- Rear wall of a three-wheel ball thrower's chamber. Datum: the ball's path; x across, z up.
- Three motor bars end on its front, each with two M8 threads: (50, −124) and (50, −160); (±132, 19) and (±164, 37). Each pair must shift 1 mm toward the path and 5 mm away.
- Side panels: 6 mm bolts at x = ±294, z = 120 and −140.
- Ball tube, 86 mm across, passes through, with a 20 mm wide keel to z = −68, whose cross pin, 12 mm across its head at z = −55, reaches x = −13 and 14; M5 at (±55, ±35).
- Ball drum: up to 252 mm wide here, above z = 67. Its arms: M6 at x = ±96, z = −25 and 35.
- Tilt arm: M6 at x = −242, z = 80 and 140; 500 N, 169 mm behind.
- About 400 N from each bar.
- Cables: M20 glands at (−112, −65) and (245, −140); terminal block on the rear, M4 at x = 162 and 208, z = −65.
- Housing: 627 mm wide, z = −185 to 165.
- 40 yearly.

This plate holds nearly everything in the head in position, so all the holes should come from one cut. It is 4 mm 5052 aluminium, laser cut, folded once and powder coated, 627 mm wide and 350 mm high.

Six slots, 9 mm wide with 6 mm between end centres, point away from the ball's path. They let each wheel move from 1 mm in to 5 mm out, and wide washers bridge them.

The drum needs the top open. A notch 300 mm wide down to z = 67 leaves 24 mm at each side of it. Below, the notch narrows to 90 mm, 2 mm clear of the ball tube at each side and below, with a slot for the keel and its pin. The ball tube can therefore be lowered in from above.

Beside the notch, the tilt arm's 85 N m could reach about yield, 195 MPa, if the side panel took none. That has to be tested. A 30 mm flange turned to the rear keeps the lower edge from drumming.

The model, in OpenSCAD:

```openscad
// Rear plate.

$fn = 96;
eps = 0.01;

SIDES = [-1, 1];
// clearance holes
CLEAR_M4 = 4.5;
CLEAR_M5 = 5.5;
CLEAR_M6 = 6.6;
CLEAR_M8 = 9;
AIM_EYE = 20;
PITCH_X = -272;
HEAD_HALF = 313.5;
HEAD_LOW = -185;
HEAD_HIGH = 165;
HEAD_MID = (HEAD_LOW + HEAD_HIGH) / 2;
PLATE_T = 4;
PLATE_FLANGE = 30;
WHEEL_OUT = 142;
WHEELS = [[270, 90], [30, 150], [150, 210]];  // where each stands round the path, and which way its motor points
MOUNT_OFF = 42;
MOUNT_T = 16;
MOUNT_BOLT_X = 18;
MOUNT_BOLT_Z = MOUNT_OFF + MOUNT_T / 2;
GAP_SET = [-1, 5];  // the slots let each wheel shift from 1 toward the path to 5 away
CHEEK_BOLT_X = 294;
CHEEK_BOLT_Z = 130;
GLAND_HOLE = 20.2;
PLATE_GLANDS = [[-112, -65], [245, -140]];  // ball sensor and loom
JUNCTION_HOLES = [46, 0];
JUNCTION_AT = [185, -65];
BREECH_D = 86;
BREECH_BOLTS = [55, 35];
KEEL_Z = -68;
FEED_Z = 67;
FEED_BOLT_X = 96;
FEED_ARM_BOLTS_Z = [-25, 35];
PITCH_ARM_BOLTS = [for (z = [80, 140]) [PITCH_X + 30, z]];

CHEEK_BOLTS = [for (a = SIDES, b = SIDES) [a * CHEEK_BOLT_X, HEAD_MID + b * CHEEK_BOLT_Z]];
BREECH_FIXINGS = [for (a = SIDES, b = SIDES) [a * BREECH_BOLTS[0], b * BREECH_BOLTS[1]]];
FEED_ARM_BOLTS = [for (s = SIDES, z = FEED_ARM_BOLTS_Z) [s * FEED_BOLT_X, z]];
JUNCTION_SCREWS = [for (s = SIDES) JUNCTION_AT + s * JUNCTION_HOLES / 2];

throat = BREECH_D / 2 + 2;
keel = AIM_EYE / 2 + 7;

// The arc that rounds corner p between its neighbours a and b.
function corner_arc(a, p, b, r) =
    let (
        u = (a - p) / norm(a - p),
        v = (b - p) / norm(b - p),
        half = acos(u * v) / 2,
        centre = p + (u + v) / norm(u + v) * r / sin(half),
        first = p + u * r / tan(half) - centre,
        start = atan2(first.y, first.x),
        sweep = (180 - 2 * half) * (cross(-u, v) > 0 ? 1 : -1),
        steps = ceil($fn * abs(sweep) / 360)
    )
    [for (i = [0 : steps]) centre + r * [cos(start + sweep * i / steps), sin(start + sweep * i / steps)]];

// A polygon whose corners [u, v, radius] may be rounded.
module outline(corners) {
    n = len(corners);
    flat = [for (c = corners) [c[0], c[1]]];
    polygon([
        for (i = [0 : n - 1])
            each len(corners[i]) > 2
                ? corner_arc(flat[(i + n - 1) % n], flat[i], flat[(i + 1) % n], corners[i][2])
                : [flat[i]]
    ]);
}

// Stands an x-z profile up and runs it rearward through the given depth.
module rearward(depth) {
    translate([0, depth + eps, 0])
        rotate([90, 0, 0])
            linear_extrude(depth + 2 * eps)
                children();
}

module holes(points, d) {
    for (p = points)
        translate(p) circle(d = d);
}

module mount_slots() {
    for (wheel = WHEELS, s = SIDES)
        rotate(wheel[0])
            translate([WHEEL_OUT, 0])
                rotate(-wheel[0] - wheel[1])
                    translate([s * MOUNT_BOLT_X, MOUNT_BOLT_Z])
                        rotate(wheel[0] + wheel[1])
                            hull()
                                for (gap = GAP_SET)
                                    translate([gap, 0]) circle(d = CLEAR_M8);
}

// The folded plate with the motor bars' slots and the side panels' holes. Its flange keeps the lower edge from drumming.
module head_plate() {
    difference() {
        intersection() {
            rotate([90, 0, 90])
                linear_extrude(2 * HEAD_HALF, center = true)
                    outline([
                        [0, HEAD_HIGH],
                        [0, HEAD_LOW, 2 * PLATE_T],
                        [PLATE_FLANGE, HEAD_LOW],
                        [PLATE_FLANGE, HEAD_LOW + PLATE_T],
                        [PLATE_T, HEAD_LOW + PLATE_T, PLATE_T],
                        [PLATE_T, HEAD_HIGH]
                    ]);
            rearward(PLATE_FLANGE)
                outline([
                    [-HEAD_HALF, HEAD_LOW - 1],
                    [HEAD_HALF, HEAD_LOW - 1],
                    [HEAD_HALF, HEAD_HIGH, 3],
                    [-HEAD_HALF, HEAD_HIGH, 3]
                ]);
        }
        rearward(PLATE_T) {
            mount_slots();
            holes(CHEEK_BOLTS, CLEAR_M6);
        }
    }
}

notch = [
    [-150, 200], [-150, FEED_Z, 10], [-throat, FEED_Z],
    [-throat, -throat, 22], [-keel, -throat, 3], [-keel, KEEL_Z - 2, 4],
    [keel, KEEL_Z - 2, 4], [keel, -throat, 3], [throat, -throat, 22],
    [throat, FEED_Z], [150, FEED_Z, 10], [150, 200]
];

difference() {
    head_plate();
    rearward(PLATE_T) {
        outline(notch);
        holes(BREECH_FIXINGS, CLEAR_M5);
        holes(concat(FEED_ARM_BOLTS, PITCH_ARM_BOLTS), CLEAR_M6);
        holes(PLATE_GLANDS, GLAND_HOLE);
        holes(JUNCTION_SCREWS, CLEAR_M4);
    }
}
```
